A vacuum loader empties our granulator's bin, and this part leads the regrind from the bin to the loader's 38 mm hose. We need 300 a year.

Measure along its axis from the outer face of the bin's front. A socket with a 38.3 mm bore reaches 30 mm outward. It holds the part by a hand screw that presses from above. The hose pushes over the outer end and needs at least 35 mm beyond the socket.

Inside, the bin's back is 298.5 mm away and lets in the air. The bin's floor lies 23.5 mm below the axis. Regrind falls in from above along the whole bin, in pieces of up to 10 mm. The loader pulls an estimated 0.2 bar.

For a colour change the part is drawn out by hand and wiped, so it must have no pockets, and no coating that could chip.

Hose and socket both call for 38 mm outside, a size that welded stainless tube comes in. With a 1.5 mm wall the bore is 35 mm. The tube is only sawn, chamfered, deburred and rounded at its inner end, stays bare, and has nothing inside to hold old granules.

It starts 68.5 mm outside the bin, which leaves 38.5 mm for the hose beyond the socket. A 1 mm chamfer leads the hose on. On its axis the tube is 205 mm long, so it ends 136.5 mm inside, near the bin's middle, and draws from both halves.

The inner end is cut at 45° and faces down. Under the tube there are only 23.5 − 19 = 4.5 mm, too little for a 10 mm piece, so the opening itself has to look at the floor. The longer upper side roofs it against falling regrind. The slanted cut also enlarges the mouth, from 962 mm² to 962 × 1.41 = 1,360 mm².

Left bare, the slanted cut would have edges as sharp as 45°, outside at the upper tip and inside at the lower lip, which can cut the hand that draws out and wipes the tube. So both edges of this end are rounded by 0.5 mm. Even at the sides, where the cut is only as wide as the 1.5 mm wall, this leaves 0.5 mm between the roundings. At the outer end the bore's edge is deburred by 0.2 mm, which beside the 1 mm chamfer leaves 1.5 − 1 − 0.2 = 0.3 mm of flat end.

The part in FreeCAD (millimetres):

```python
"""Suction tube. Takes a 38 loader hose; the mitred end opens downward in the bin.

z = 0 is the outer end, 68.5 outside the outer face of the bin's front; z runs into the bin, and +Y is up.
"""

import FreeCAD as App
import Part
from FreeCAD import Vector

SHEET = 1.5
TUBE_D = 38
TUBE_L = 205
Y = Vector(0, 1, 0)
Z = Vector(0, 0, 1)


def disc(d, z0, z1):
    return Part.makeCylinder(d / 2, abs(z1 - z0), Vector(0, 0, min(z0, z1)))


def end_rims(shape, z):
    """The round edges at one height of a turned piece, smallest first."""
    rims = [e for e in shape.Edges
            if isinstance(e.Curve, Part.Circle) and abs(e.CenterOfMass.z - z) < 0.01]
    return sorted(rims, key=lambda e: e.Curve.Radius)


tube = disc(TUBE_D, 0, TUBE_L + TUBE_D)
tube = tube.cut(disc(TUBE_D - 2 * SHEET, 0, TUBE_L + TUBE_D))
tube = tube.makeChamfer(1, [end_rims(tube, 0)[-1]])
tube = tube.makeChamfer(0.2, [end_rims(tube, 0)[0]])  # deburrs the bore

# 45 degree mitre, longest on the +Y side
mid = Vector(-TUBE_D, 0, TUBE_L)
reach = 2 * TUBE_D
low = mid - (Y + Z) * reach
high = mid + (Y + Z) * reach
corner = mid + (Z - Y) * reach
waste = Part.Face(Part.makePolygon([low, high, corner, low])).extrude(Vector(2 * TUBE_D, 0, 0))
tube = tube.cut(waste)

# The mitre's edges are rounded for the hand that draws out and wipes the tube
tube = tube.makeFillet(0.5, [e for e in tube.Edges if isinstance(e.Curve, Part.Ellipse)])

result = tube
Part.show(result)
```
